While a fitter starts the M6 screws of a transformer of about 20 kg, two small supports on the inside of a 1.2 mm steel back panel have to position its lower mounting strap, and to carry it if the panel stands upright. Measured from the panel's inner face and the strap's lower edge, the screws lie 18 mm up in 8 mm holes, the strap's 3 mm foot lies flat on the panel above that edge, and its 3 mm web runs square out from the panel for about 30 mm. A fan is later drawn out sideways 29 mm below the edge; 2,400 supports are needed a year, for dry indoor use.

With the panel upright, each support takes half the weight, 20 × 9.81 / 2 = 98 N, and sets the height at which the screws find their threads. I use a plain angle of 2 mm DC01, laser cut, bent once, spot welded to the panel and painted with it.

The upright leg points down, because the strap's foot needs the panel above the ledge. At 20 mm it ends 9 mm above the fan's way. The level leg is also 20 mm deep and gives the web 16 mm of flat beyond the bend. Its width of 24 mm leaves about 10 mm on either side of the web, so the transformer needn't be set down exactly.

If the strap bears only on the tip, the bending stress is 98 × 19 / (24 × 2² / 6) = 116 MPa, below the sheet's yield of about 190 MPa.

The supports bear the weight, but they don't keep the transformer from tipping forward off an upright panel: its centre of mass lies about 67 mm from the panel, 47 mm beyond their tips. A deeper ledge wouldn't help, since the web ends about 30 mm from the panel. So the transformer is set down while the panel lies on its back, and a 25 mm webbing belt is buckled tight round both before the panel is raised. The belt runs 40 mm below the upper screws, which leaves them free, and so 176 − 40 = 136 mm above the ledge. There it has to hold back about 20 × 9.81 × 47 / 136 = 68 N, a small load for such a belt. It comes off only when both upper screws are tight.

CAD program (build123d, mm):

```python
"""Core ledge. The lower strap is set against it, at z = 0, while the transformer's screws go in."""

from build123d import *

LEDGE_T = 2
LEDGE_W = 24
LEDGE_LEG = 20  # bears the weight; a belt round panel and transformer keeps the top from tipping forward


def folded(points, t):
    """The section of a sheet whose middle runs through the points."""
    with BuildSketch() as section:
        with BuildLine() as middle:
            FilletPolyline(*points, radius=1.5 * t)
        trace(middle.edges(), line_width=t)
    return section.sketch


LEDGE_LINE = [(LEDGE_LEG, -LEDGE_T / 2), (LEDGE_T / 2, -LEDGE_T / 2), (LEDGE_T / 2, -LEDGE_LEG)]

with BuildPart() as ledge:
    extrude(Plane.YZ * folded(LEDGE_LINE, LEDGE_T), amount=LEDGE_W / 2, both=True)

result = ledge.part
```
